Four uprights carry a worktable on a steel bed; at 300 tables a year that makes 1,200. The table's other struts are 40 mm square profile with 8 mm slots. Heights count from the bed, and x points away from the table's middle. On the −x face stands the table's leg, of the same profile, from 65 to 315; it must be adjustable in height when the table is levelled, and is held by M6 screws into nuts in its slot. A cross rail butts against the upright at height 171, along y. An M8 screw in the rail's end must hold it to the upright, and its key must come from the far side. A floor bracket is held to the outer y face by M8 screws at 78 and 125. Each upright carries up to about 60 N, plus an operator leaning on the table.

Slots on every side already fit the rail, bracket and nuts, so I saw the upright from the same anodised 40 mm profile, in 6063, and only add holes.

It is 250 mm long and runs beside the leg for 185 mm. Two M6 screws at 184 and 229 cross it into the leg's slot. When they are loose the leg slides up and down for levelling.

Their heads sit in 11 mm counterbores, 15 deep. The slot on that face is 12.2 deep, so the counterbore goes past its floor and gives the head a flat seat in the core. It also lets an M6 × 35 reach the nut and leaves nothing standing out.

At 171 a 7 mm hole goes right through along y. A hexagon key passes it to tighten the rail's screw, which is otherwise shut in between rail and upright.

The part in CadQuery (millimetres):

```python
"""Post."""

import cadquery as cq

PROFILE, SLOT, LIP, SLOT_DEPTH, CORE_BORE = 40, 8.2, 4.5, 12.2, 6.8  # slot 8 of the 40 mm profile system
POST_LENGTH = 250
RAIL_LEVEL = 171
POST_SCREWS, POST_SINK, KEY_HOLE = (184, 229), 15, 7


def profile_bar(length):
    """A light slot 8 profile, one 40 mm cell wide."""
    half = PROFILE / 2
    groove = [(half + 1, SLOT / 2 + 2), (half - 1, SLOT / 2), (half - LIP, SLOT / 2), (half - LIP, 10), (half - 8.6, 10), (half - SLOT_DEPTH, 5.6)]
    bar = cq.Workplane("XY").rect(PROFILE, PROFILE).extrude(length).edges("|Z").fillet(4)
    slot = cq.Workplane("XY").polyline(groove + [(u, -v) for u, v in groove[::-1]]).close().extrude(length)
    for angle in (0, 90, 180, 270):
        bar = bar.cut(slot.rotate((0, 0, 0), (0, 0, 1), angle))
    core = cq.Workplane("XY").circle(CORE_BORE / 2).extrude(length)
    hollow = cq.Workplane("XY").rect(6, 6).extrude(length).edges("|Z").fillet(2)
    bar = bar.cut(core)
    for x, y in ((-1, -1), (1, -1), (1, 1), (-1, 1)):
        bar = bar.cut(hollow.translate((x * (half - 5), y * (half - 5), 0)))
    return bar


length = POST_LENGTH

result = (
    profile_bar(length)
    .copyWorkplane(cq.Workplane("YZ", origin=(PROFILE / 2, 0, 0)))
    .pushPoints([(0, z) for z in POST_SCREWS])
    .cboreHole(6.6, 11, POST_SINK, depth=POST_SINK + 15)
    .copyWorkplane(cq.Workplane("XZ", origin=(0, -PROFILE / 2, 0)))
    .pushPoints([(0, RAIL_LEVEL)])
    .hole(KEY_HOLE, PROFILE)
)
```
